Three fingers of a child's prosthetic hand sit side by side, each on a bracket of 1 mm sheet, 5.9 mm wide, let into slots in the nylon palm. Two parallel cross members, 6 mm apart, have to hold all three; design that member.

Measured across the hand from the seat on the thumb side, the brackets' middles are at 6.1, 20.5 and 35.5 mm. The holes are 2.0 mm in the palm and 2.02 in the brackets, and the close-fitting part ends at 42.5 mm. The seat is an open flat, later covered by the hand's back. The member must go in with hand tools and come out again for repairs.

If the child leans on one fingertip with 50 N, about 80 mm from the pair, the couple is 50 × 80 / 6, or nearly 700 N on the front member. Wet use. 400 a year.

One long pin replaces three short ones, which couldn't be reached between the fingers anyway. All the holes are in line, so it can be a plain wire of 2 mm.

The worst load of 700 N is shared by a bracket's two cheeks: 350 N on 3.14 mm² is 111 MPa in shear, easy for hard-drawn stainless 304. Bending is harder on it: from a cheek's middle to the middle of the nylon beside it is 2.15 mm, and 350 × 2.15 / 0.785 is about 960 MPa. So the wire must be drawn to a strength of at least 1200 MPa. The nylon beside the slots is the weaker partner. Between the seat and the first bracket only 3 mm of it bears, and sees 350 / (2 × 3) = 58 MPa, while the palm's nylon 12 yields at about 45. A bare hole's end would give way at a lean of about 39 N, not 50, and past the last bracket it's hardly better. So the palm's designer is asked for a stainless sleeve at both ends of each wire, 3 mm outside, 2.02 mm inside and 2.9 mm long, pressed in between the seat and the first slot, and just past the last slot: 350 / (3 × 2.9) is 40 MPa, which the nylon bears. The sleeves' holes need square mouths, because a lead-in of 0.3 mm would bring that back to 45. On the far side the 3 mm hole has to run on to the slot, to let the sleeve in. The palm doesn't have these sleeves yet, and no hand should be made before it does. The wire itself fits them as it is.

A head of 3 × 0.8 mm, upset on the end, sets the depth and gives pliers a hold. The covered seat keeps the wire in, with no thread or glue. Under the head it is 42.2 mm long, so it passes the last bracket and reaches right through the sleeve beyond it. The tip is chamfered to find its way through six cheeks.

The part in build123d (millimetres):

```python
"""Anchor wire, along Z from the outer face of its head; the palm's seat is at Z = 0.8."""

from build123d import *

PIN_D = 2
ANCHOR_WIRE = 43
ANCHOR_HEAD_D = 3
ANCHOR_HEAD = 0.8
LEAD = 0.3  # chamfer at the tip


def turned(profile):
    """A solid of revolution about Z, from (radius, z) corners."""
    with BuildPart() as part:
        with BuildSketch(Plane.XZ):
            Polygon(*profile, align=None)
        revolve(axis=Axis.Z)
    return part.part


r, head = PIN_D / 2, ANCHOR_HEAD_D / 2

result = turned([(0, 0), (head, 0), (head, ANCHOR_HEAD), (r, ANCHOR_HEAD), (r, ANCHOR_WIRE - LEAD), (r - LEAD, ANCHOR_WIRE), (0, ANCHOR_WIRE)])
```
